- Rear friction plate of the slip clutch in a camera head's roll drive. It must always turn with the spindle, and carries the magnet that marks the head's home position.
- Spindle: 20 mm, with one flat 8.8 mm from the axis.
- In front: a brass gear, pressed on with 270 N, which slips against the plate when the head is knocked. The clutch is worked out for a mean friction radius of 13 mm here.
- Behind: a circlip of 23.5 mm outside diameter.
- Magnet: 3 mm diameter, 2 mm long, 13 mm from the axis and 90° from the flat. A Hall switch faces it from behind; the gear must not rub on it.
- A motor bracket passes 17 mm above the axis.
- Greased, in a sealed housing.
- 200 a year.

The mean radius sets the outside: between a 20.15 mm bore and 32 mm it is 13 mm. At 16 mm of radius the plate also passes the bracket with 1 mm to spare.

The bore has a flat of its own, 8.875 mm from the axis, which keys it to the spindle. The gear can slip but the plate cannot, so the magnet still tells the truth after a knock.

Thickness follows from the magnet. In a 2.5 mm plate a 2 mm magnet, glued flush with the rear face, ends 0.5 mm short of the gear. Its hole is 3.1 mm, drilled right through.

I cut the plate from 304 sheet: the rolled faces are flat enough to rub on as they are, and the steel is practically non-magnetic, so it doesn't draw the field away from the switch. Tumbling takes the laser's burr off the friction face.

The model, in FreeCAD:

```python
"""Clutch plate. It carries the home magnet, so that home stays true after a slip."""

import FreeCAD as App
import Part
from FreeCAD import Vector

CLUTCH_BORE = 20.15
CLUTCH_PLATE = (32, 2.5)
ROLL_MAGNET_R = 13

SPINDLE_FLAT = 1.2
MAGNET_D = 3
MAGNET_HOLE = MAGNET_D + 0.1


def keyed_washer(outside, thickness):
    washer = Part.makeCylinder(outside / 2, thickness)
    washer = washer.cut(Part.makeCylinder(CLUTCH_BORE / 2, thickness))
    key = Part.makeBox(SPINDLE_FLAT + 0.5, 12, thickness, Vector(CLUTCH_BORE / 2 - SPINDLE_FLAT, -6, 0))
    return washer.fuse(key).removeSplitter()


plate = keyed_washer(*CLUTCH_PLATE)
plate = plate.cut(Part.makeCylinder(MAGNET_HOLE / 2, CLUTCH_PLATE[1], Vector(0, ROLL_MAGNET_R, 0)))

result = plate
Part.show(result)
```
